This panel closes the left side of a control cabinet under a machine table. It carries an emergency stop and the main switch's handle, and comes off for service without being unscrewed.

Datum: middle of the opening's lower edge, seen from outside; x to the right, y up.

- Opening 920 wide, 415 high. The outer face lies 3 mm inside the legs' faces.
- It stands on two 6 mm pins at x = ±340, 14 mm behind the face, on collars 5 mm high.
- Two quarter-turn locks (22.5 mm, 20.1 across flats) at x = ±410, y = 345. They pull the panel against lugs 22 mm behind its face, which reach down to y = 390.
- 22 mm controls to IEC 60947-5-1: stop at (-48, 341), switch handle at (-341, 184).
- A cover plate takes four M4 screws at x = -411 and -311, y = 137 and 295.
- An M4 earth stud is needed.
- Conductive dust outside; a stuck-on lip seal bridges gaps up to 5 mm.
- Ten a year.

A flat sheet this long would drum and bow when the stop button is struck, so I fold both long edges back. The panel is 2 mm DC01, 914 x 405 mm, which leaves 3 mm at the ends and 5 mm above and below for the lip seal. Laser cutting and two folds need no tool of their own, which suits ten a year.

The folds are 22 mm deep, so the upper one lands on the lugs when the locks are turned. The lower one has two 7 mm holes for the 6 mm pins. That play lets the unlocked panel tilt out before it is lifted.

The lock holes have flats and the control holes a 3.2 mm notch, so nothing turns in the sheet. Four 5.4 mm holes take clinch nuts for the cover plate, because 2 mm of sheet is too thin for M4 threads. The earth stud sits in the lower fold, out of sight. The panel is powder coated, but masked round the stud, so that the earth wire's ring terminal lies on bare steel.

The model, in CadQuery:

```python
"""Left panel, seen from outside: x to the right from its middle, y up from its own lower edge, which lies 5 mm above the opening's; the outer face is at z = 0."""

import cadquery as cq

CLINCH = {4: (5.4, 7.9), 5: (6.4, 8.7)}  # hole and body of a self-clinching nut
STUD_D = 4
SIDES = (-1, 1)

CELL_W = 1120
TABLE_Z = 800
LEG = 100
RAIL_H = 80
TABLE_T = 20
LOW_RAIL_Z = 205
FRAME_TOP = TABLE_Z - TABLE_T
SHORT_RAIL = CELL_W - 2 * LEG
FLOOR_Z = LOW_RAIL_Z + RAIL_H
PANEL_T = 2
PANEL_GAP = 5
PANEL_RETURN = 22
BEND_R = 2
PANEL_H = FRAME_TOP - RAIL_H - FLOOR_Z - 2 * PANEL_GAP
PANEL_Z = FLOOR_Z + PANEL_GAP
PANEL_END_GAP = 3
SHORT_PANEL = SHORT_RAIL - 2 * PANEL_END_GAP
PIN_IN = 120
PIN_BACK = 14
PIN_HOLE = 7
LOCK_IN = 47
LOCK_Z = 630
LOCK_FLATS = 20.1
BUTTON_HOLE = 22.5
KEY_NOTCH_W = 3.2
KEY_NOTCH_TO = 13
SIDE_STOP = (-48, 626)  # emergency stop on the left panel: along the panel, height
SWITCH_PLATE, SWITCH_PLATE_W, SWITCH_PLATE_H, SWITCH_KNOB = (-361, 501), 120, 178, (20, -32)


def on_panel(x, z):
    return (x, z - PANEL_Z)


def lock_spots(length):
    return [on_panel(s * (length / 2 - LOCK_IN), LOCK_Z) for s in SIDES]


def pin_spots(length):
    return [s * (length / 2 + PANEL_END_GAP - PIN_IN) for s in SIDES]


SWITCH_SPOT = on_panel(SWITCH_PLATE[0] + SWITCH_KNOB[0], SWITCH_PLATE[1] + SWITCH_KNOB[1])
SWITCH_PLATE_SPOT = on_panel(*SWITCH_PLATE)
SWITCH_PLATE_NUTS = [
    (SWITCH_PLATE_SPOT[0] + i * (SWITCH_PLATE_W / 2 - 10), SWITCH_PLATE_SPOT[1] + j * (SWITCH_PLATE_H / 2 - 10))
    for i in SIDES
    for j in SIDES
]


def channel(width, leg, t):
    """Section of a sheet with both edges folded toward -v: its outer face runs from u = 0 to width."""
    return [(0, -leg), (0, 0), (width, 0), (width, -leg), (width - t, -leg), (width - t, -t), (t, -t), (t, -leg)]


def flatted(d, flats, spots):
    """Cutters for the holes of quarter-turn locks."""
    rounds = cq.Workplane("XY").pushPoints(spots).circle(d / 2).extrude(-PANEL_T)
    squares = cq.Workplane("XY").pushPoints(spots).rect(flats, flats).extrude(-PANEL_T)
    return rounds.intersect(squares)


def panel(length, controls, nuts):
    front = cq.Workplane("XY")
    lower_edge = cq.Workplane("XZ")

    sheet = (
        cq.Workplane("YZ", origin=(-length / 2, 0, 0))
        .polyline(channel(PANEL_H, PANEL_RETURN, PANEL_T))
        .close()
        .extrude(length)
        .edges("|X and >>Z[-2]")
        .fillet(BEND_R)
        .edges("|X and >Z")
        .fillet(BEND_R + PANEL_T)
    )
    sheet = sheet.cut(flatted(BUTTON_HOLE, LOCK_FLATS, lock_spots(length)))

    # Holes with the notch that keeps a 22 mm control from turning
    notches = [(x, y + KEY_NOTCH_TO / 2) for x, y in controls]
    return (
        sheet.copyWorkplane(front)
        .pushPoints(controls)
        .hole(BUTTON_HOLE, PANEL_T)
        .copyWorkplane(front)
        .pushPoints(notches)
        .rect(KEY_NOTCH_W, KEY_NOTCH_TO)
        .cutBlind(-PANEL_T)
        .copyWorkplane(lower_edge)
        .pushPoints([(x, -PIN_BACK) for x in pin_spots(length)])
        .hole(PIN_HOLE, PANEL_T)
        .copyWorkplane(lower_edge)
        .pushPoints([(0, -PIN_BACK)])
        .hole(STUD_D, PANEL_T)
        .copyWorkplane(front)
        .pushPoints(nuts)
        .hole(CLINCH[4][0], PANEL_T)
    )


result = panel(SHORT_PANEL, [on_panel(*SIDE_STOP), SWITCH_SPOT], SWITCH_PLATE_NUTS)
```
